Three of these pillars hold an RF coil and its plastic carrier off the earthed floor of a match box. That makes 900 a year.

Measure up from the inside of the floor. The floor is 2 mm aluminium sheet with a 4.5 mm hole at each pillar, countersunk to 8 mm from outside. The carrier's underside is at 16 mm; it is 16 mm wide and has an M8 thread, 10 mm deep, above each hole. Earthed capacitor blades stand 10.3 mm to one side of the pillar's axis.

Coil and carrier weigh 0.9 kg, so each pillar bears about 3 N. The coil works at up to 2 kV and 13.56 MHz and may reach 150 C. The carrier must sit flat on all three pillars, and the box must be able to release it from below.

A metal pillar would bring earth up to the carrier of a 2 kV coil. This one is turned from PEI, which insulates and bears the heat.

The body is 16 mm in diameter, as wide as the carrier, and leaves 2.3 mm to the capacitor blades. Its length fills the 16 mm between floor and carrier.

The top is an M8 stud in one piece with the body, so no metal enters the carrier. A relief, 6.2 mm in diameter and 1.5 mm long, ends the thread short of the shoulder, and the carrier can seat flat.

The bottom has an M4 thread 9.5 mm deep for a countersunk screw through the floor. Above its pilot hole 4.4 mm of solid plastic remains below the shoulder.

An M4 countersunk head is as deep as the 2 mm sheet. The thread's mouth is therefore opened to 5 mm, so that the head seats in the floor and not against the pillar.

The model, in build123d:

```python
"""Coil standoff."""

from build123d import *

SINK = 6
CLEAR = {2: 2.4, 3: 3.4, 4: 4.5, 5: 5.3}
PITCH = {2: 0.4, 3: 0.5, 4: 0.7, 8: 1.25, 10: 1, 12: 1}
STANDOFF_D, STANDOFF_L, STANDOFF_STUD, STANDOFF_SINK, STANDOFF_RELIEF = 16, 16, 8, 5, (6.2, 1.5)
X = Vector(1, 0, 0)
Z = Vector(0, 0, 1)
DOWN = (Align.CENTER, Align.CENTER, Align.MAX)


def at(point, axis, x_dir=None):
    return Plane(origin=point, x_dir=x_dir, z_dir=axis).location


def on_z(places, z, way=1):
    return [at((x, y, z), Z * way, X) for x, y in places]


def drilled(places, d, depth):
    with Locations(*places):
        Cylinder(d / 2, depth, align=DOWN, mode=Mode.SUBTRACT)


def tapped(places, d, depth):
    drilled(places, d, depth)
    drilled(places, d - PITCH[d], depth + 3 * PITCH[d])


def countersunk(places, depth, d=CLEAR[3], sink=SINK):
    drilled(places, d, depth)
    with Locations(*places):
        Cone(d / 2, sink / 2, (sink - d) / 2, align=DOWN, mode=Mode.SUBTRACT)


def steps(start, *runs, mode=Mode.ADD):
    """Round steps along z, each as (diameter, where it ends)."""
    for d, end in runs:
        with Locations((0, 0, (start + end) / 2)):
            Cylinder(d / 2, abs(end - start), mode=mode)
        start = end


relief, width = STANDOFF_RELIEF
with BuildPart() as standoff:
    steps(0, (STANDOFF_D, STANDOFF_L), (relief, STANDOFF_L + width), (8, STANDOFF_L + STANDOFF_STUD))
    chamfer([standoff.edges().sort_by(Axis.Z)[k] for k in (0, -1)], 0.5)
    tapped(on_z([(0, 0)], 0, -1), 4, 9.5)
    countersunk(on_z([(0, 0)], 0, -1), 1, 4, STANDOFF_SINK)  # the screw's head must seat in the floor alone

result = standoff.part
```
